When a hose is tightened on this RF generator, the water port must not turn, because a thin copper tube is brazed to its back. This part holds the port still.

- The port is a 25 mm round boss standing out from a cold plate. It has two upright flats 21 mm apart, which reach from the plate to 11.6 mm out. Beyond that it is fully round.
- A 1.5 mm sheet panel lies on the plate, around the boss.
- The part goes on last, when boss and panel are already in place.
- The plate has two M5 threads, 23 mm left and right of the boss's axis, 11 mm deep.
- Torque: 30 N·m.
- Splashes of water and wiping with alcohol.
- Two per generator, 800 a year.

The boss is wider in front than at its flats, so a closed ring can't pass over it. I make a fork that slides on from below. Its slot is 21.3 mm wide for the 21 mm flats and runs straight out through the top edge. Rounded upper corners that began 1 mm below that edge would pinch the mouth to 21.05 mm, and a laser cut in 10 mm plate isn't true enough to pass the flats with 0.05 mm of play.

Stainless 304 plate, milled from 10 mm to 9.8 ± 0.1 mm, fills the length between panel and shoulder with 0.3 mm to spare and meets the flats over its whole thickness. Unmilled, it would have only 0.1 mm to spare. Rolled plate can be several tenths of a millimetre thicker than its name, and then the fork wouldn't go in behind the shoulder. The outline is laser cut. The 5.5 mm screw holes are little more than half the thickness, so they are drilled.

Screws 46 mm apart carry 30 / 0.046 = 650 N each, which is light for M5. Below the boss a 10 mm web joins the two arms and keeps them from spreading.

The slot's play lets the boss turn about 1.3° before it bears. Turning the fork within its screw holes, against the way a hose tightens, takes up about half of this, as long as the screws' grip holds the 650 N. If they slip, the boss turns up to 1.9°. Whatever is left twists the tube, which needs a test.

The part in FreeCAD (millimetres):

```python
"""Boss flange, drawn lying on its back: z is the boss's axis, z = 0 the face on the panel, and +y is up on the generator."""

import FreeCAD as App
import Part
from FreeCAD import Vector

CLEAR = {3: 3.4, 4: 4.5, 5: 5.5, 6: 6.6}

BOSS_D = 25
BOSS_SCREW = 23
BOSS_FLANGE = (62, 33, 9.8)  # milled from 10 mm plate, to 9.8 +/- 0.1
BOSS_FLATS = (21, 11.6)


def rounded_block(length, width, height, radius, y=0):
    """Block centred on (0, y), standing on z = 0, with rounded upright edges."""
    box = Part.makeBox(length, width, height, Vector(-length / 2, y - width / 2, 0))
    upright = [e for e in box.Edges if abs(e.Vertexes[0].Z - e.Vertexes[1].Z) > height / 2]
    return box.makeFillet(radius, upright)


flange = rounded_block(*BOSS_FLANGE, 5, y=-6.5)
# The slot's upper corners lie beyond the fork's top edge, so that its mouth has the full width.
flange = flange.cut(rounded_block(BOSS_FLATS[0] + 0.3, BOSS_D + 11, BOSS_FLANGE[2], 4, y=5))
for x in (-BOSS_SCREW, BOSS_SCREW):
    flange = flange.cut(Part.makeCylinder(CLEAR[5] / 2, BOSS_FLANGE[2], Vector(x, 0, 0)))

result = flange
Part.show(result)
```
